- Catch for the quarter-turn latch of a lift-off cabinet panel. The latch's cam grips behind it.
- Datum: lower edge of the frame rail's outer face. The rail is a 60 mm square tube with 6 mm corner radii.
- Cam: 18 mm wide, its front in the plane of the rail's face. Shut, it reaches up to 2 mm below the datum. Turned aside, its highest point is 19 mm below, and it must then pass out freely with the panel.
- Latch hub: 16 mm across, in front of that plane, its top 20 mm below the datum.
- Latch body: its back stops 4 mm in front of the rail's face, and its top is 15 mm below the datum.
- Load: a hand tugging the shut panel, 200 N outward at one latch.
- Yearly need: 240.

A flat plate on the rail's face is enough, because the cam already runs in the plane of that face. It is laser-cut from 4 mm S235 and welded on, with no bend.

The plate is 40 x 47 mm with 4 mm corner radii. 30 mm of it lies on the rail and 17 mm hangs below. The shut cam overlaps it by 15 mm. Turned aside, the cam passes 2 mm under its edge, so a longer plate would soon hold the panel back.

The thickness just fills the 4 mm up to the latch body; a thicker plate would push the latch outward. Pulled at its lower edge, 23 mm below the flat of the rail, it sees 200 x 23/(40 x 4²/6) = 43 N/mm², which S235 takes easily.

The width leaves 11 mm on each side of the cam for errors in welding and in hanging the panel.

CAD program (build123d, mm):

```python
"""Latch keeper."""

from math import acos, sin, tan
from build123d import *

def pair(half, middle=0):
    return middle - half, middle + half


TUBE = 60
KEEPER_W, KEEPER_H, BRACKET_T = 40, 17, 4


def outline(points):
    """A face from corners (x, y) or (x, y, radius)."""
    corners = []
    for before, here, after in zip([points[-1], *points[:-1]], points, [*points[1:], points[0]]):
        p = Vector(*here[:2])
        if len(here) < 3 or not here[2]:
            corners.append((p,))
            continue
        a, b = (Vector(*before[:2]) - p).normalized(), (Vector(*after[:2]) - p).normalized()
        half = acos(a.dot(b)) / 2
        corners.append((p + a * here[2] / tan(half), p + (a + b).normalized() * here[2] * (1 / sin(half) - 1), p + b * here[2] / tan(half)))
    edges = []
    for corner, after in zip(corners, [*corners[1:], corners[0]]):
        if len(corner) == 3:
            edges.append(Edge.make_three_point_arc(*corner))
        if (after[0] - corner[-1]).length > 1e-6:
            edges.append(Edge.make_line(corner[-1], after[0]))
    return Face(Wire(edges))


def rectangle(xs, ys, r=0):
    return outline([(xs[0], ys[0], r), (xs[1], ys[0], r), (xs[1], ys[1], r), (xs[0], ys[1], r)])


def pad(sketch, start, end, plane=Plane.XY, mode=Mode.ADD):
    """Extrudes a sketch between two offsets of its plane."""
    add(extrude(plane.offset(start) * sketch, end - start, dir=plane.z_dir, mode=Mode.PRIVATE), mode=mode)


def block(xs, ys, zs, r=0, mode=Mode.ADD):
    pad(rectangle(xs, ys, r), *zs, mode=mode)


with BuildPart() as keeper:
    block(pair(KEEPER_W / 2), (-KEEPER_H, TUBE / 2), (0, BRACKET_T), 4)

result = keeper.part
```
